Inside a stabilised camera head, the thermal core and the laser rangefinder must point the same way and stay so on rough roads; 400 a year of the piece that joins them to the head are needed. Its datum is the line of sight on the head's bulkhead, which offers M2 threads at (±8, ±15.5), Ø2.5 mm pins at ±(−4.4, 14.4) and a 23.4 mm square window through which the core sits behind. The core has a Ø20 × 1.5 mm nose and M2 threads at (±8.5, ±8.5), and its lens must later meet a bore in the front cover with 0.075 mm of radial play; the rangefinder, 17 × 22 mm, stands in front at y = 30.5 with M2 threads at (±5, 25) and (0, 37.5), and its lead returns at (0, 14.2); the room is 24 mm wide from y = −23.5 to 15.5, tapers to 19.5 mm at y = 23.5 and ends at 43.3, with its corners rounded to 5.5 mm.

One flat plate carries the core on its back and the rangefinder on its front, so it adds no more error between their directions than these two faces are out of parallel. Each module's own error, from its seat to its line of sight, comes on top; so the spot that the rangefinder hits must be marked in the image once, on a far target. I mill it from 6061-T6 and face it to 2.5 mm in soft jaws. The metal also leads the core's heat to the bulkhead.

A 20.06 mm bore centres the core's nose, with 0.03 mm of radial play. The pin holes are 2.52 mm wide and add 0.01 mm. That leaves 0.035 mm of the lens's 0.075 mm for errors of position. The outline stays 0.3 mm off the walls, so the pins locate the plate and not the room. But the pins stand 30.1 mm apart, and two round holes would forgive only 0.02 mm of error in that distance, which two milled parts can exceed. So the lower hole is a slot, 2.52 mm wide and 2.7 mm long, along the line through both pins; with the round hole's play, that forgives 0.11 mm.

Core and plate are screwed from the front through 2.4 mm holes. The rangefinder's screws come from behind and are countersunk, because the back must lie flat on the bulkhead. A 3.6 mm hole lets the lead through in a sleeve.

The part in FreeCAD (millimetres):

```python
"""Sensor carrier."""

import math
import FreeCAD as App
import Part
from FreeCAD import Vector

CLEAR = {2: 2.4, 2.5: 2.9, 3: 3.4, 4: 4.5, 6: 6.6}  # ISO 273, medium
SINK = 2.24  # ISO 10642 head, in thread diameters
LEAD = 0.3  # lead-in chamfer
SLIP = 0.06  # play of a pilot or a bonded seat
PRESS = 0.02  # the pin holes are so much larger than the pins
DOWEL_D = 2.5
ROOM_W, ROOM_HALF, ROOM_CORNER = 24, 23.5, 5.5
LOFT_W, LOFT_TOP, ROOM_TOP = 19.5, 43.3, 21.5  # the rangefinder's room
CARRIER_T, CARRIER_PLAY, CARRIER_SCREW_GRID, CARRIER_PIN = 2.5, 0.3, (16, 31), (-4.4, 14.4)
CARRIER_PIN_SLOT = 2.7  # length of the lower pin's slot
CORE_SCREW_PITCH = 17
CORE_NOSE = (20, 1.5)
FINDER_SCREWS = [(-5, 25), (5, 25), (0, 37.5)]
FINDER_LEAD = (0, 14.2)
FINDER_LEAD_D = 3.6


def corners(width, height):
    return [(i * width / 2, j * height / 2) for i, j in ((1, 1), (-1, 1), (-1, -1), (1, -1))]


def both_sides(points):
    """A half outline with x > 0, and its mirror image."""
    return [*points, *((-x, y) for x, y in reversed(points))]


def blind_hole(x, y, d, deep, lead=0):
    """The tool for a hole that goes up from z = 0."""
    hole = Part.makeCylinder(d / 2, deep, Vector(x, y, 0))
    if lead:
        hole = hole.fuse(Part.makeCone(d / 2 + lead, d / 2, lead, Vector(x, y, 0)))
    return hole


def countersunk_hole(x, y, m, deep):
    return blind_hole(x, y, CLEAR[m], deep, lead=(SINK * m - CLEAR[m]) / 2)


CARRIER_SCREWS = corners(*CARRIER_SCREW_GRID)
CORE_SCREWS = corners(CORE_SCREW_PITCH, CORE_SCREW_PITCH)
CARRIER_PINS = [CARRIER_PIN, (-CARRIER_PIN[0], -CARRIER_PIN[1])]


def front_room(play=0):
    outline = both_sides([(ROOM_W / 2, -ROOM_HALF), (ROOM_W / 2, ROOM_TOP - 6), (LOFT_W / 2, ROOM_TOP + 2), (LOFT_W / 2, LOFT_TOP)])
    points = [Vector(x, y, 0) for x, y in outline]
    arcs = []
    for i, p in enumerate(points):
        back = (points[i - 1] - p).normalize()
        ahead = (points[(i + 1) % len(points)] - p).normalize()
        middle = (back + ahead).normalize()
        half = back.getAngle(ahead) / 2
        reach = ROOM_CORNER / math.tan(half)
        centre = p + middle * (ROOM_CORNER / math.sin(half))
        # the play makes outer corners tighter and inner corners wider
        outer = back.cross(ahead).z < 0
        scale = (ROOM_CORNER - play if outer else ROOM_CORNER + play) / ROOM_CORNER
        on_arc = (p + back * reach, centre - middle * ROOM_CORNER, p + ahead * reach)
        arcs.append([centre + (q - centre) * scale for q in on_arc])
    edges = []
    for arc, following in zip(arcs, arcs[1:] + arcs[:1]):
        edges.append(Part.Arc(*arc).toShape())
        edges.append(Part.LineSegment(arc[2], following[0]).toShape())
    return Part.Face(Part.Wire(edges))


def slot(x, y, length, width, deep):
    """The tool for a slot at (x, y) that points to the origin."""
    centre = Vector(x, y, 0)
    along = Vector(x, y, 0).normalize()
    across = Vector(-along.y, along.x, 0) * (width / 2)
    tip = along * (length / 2)
    bend = along * ((length - width) / 2)
    a, b = centre + bend - across, centre + bend + across
    c, d = centre - bend + across, centre - bend - across
    wire = Part.Wire([
        Part.Arc(a, centre + tip, b).toShape(),
        Part.LineSegment(b, c).toShape(),
        Part.Arc(c, centre - tip, d).toShape(),
        Part.LineSegment(d, a).toShape(),
    ])
    return Part.Face(wire).extrude(Vector(0, 0, deep))


CARRIER_BORE, CARRIER_PIN_HOLE = CORE_NOSE[0] + SLIP, DOWEL_D + PRESS

carrier = front_room(CARRIER_PLAY).extrude(Vector(0, 0, CARRIER_T))
# pilots the core, so that the lens meets the front cover's bore
holes = [blind_hole(0, 0, CARRIER_BORE, CARRIER_T, LEAD)]
for spots, d in ((CARRIER_SCREWS + CORE_SCREWS, CLEAR[2]), (CARRIER_PINS[:1], CARRIER_PIN_HOLE), ([FINDER_LEAD], FINDER_LEAD_D)):
    holes += [blind_hole(x, y, d, CARRIER_T) for x, y in spots]
x, y = CARRIER_PINS[1]  # its slot lies along the line through both pins, and forgives an error in their distance
holes.append(slot(x, y, CARRIER_PIN_SLOT, CARRIER_PIN_HOLE, CARRIER_T))
holes += [countersunk_hole(x, y, 2, CARRIER_T) for x, y in FINDER_SCREWS]

result = carrier.cut(holes).removeSplitter()
Part.show(result)
```
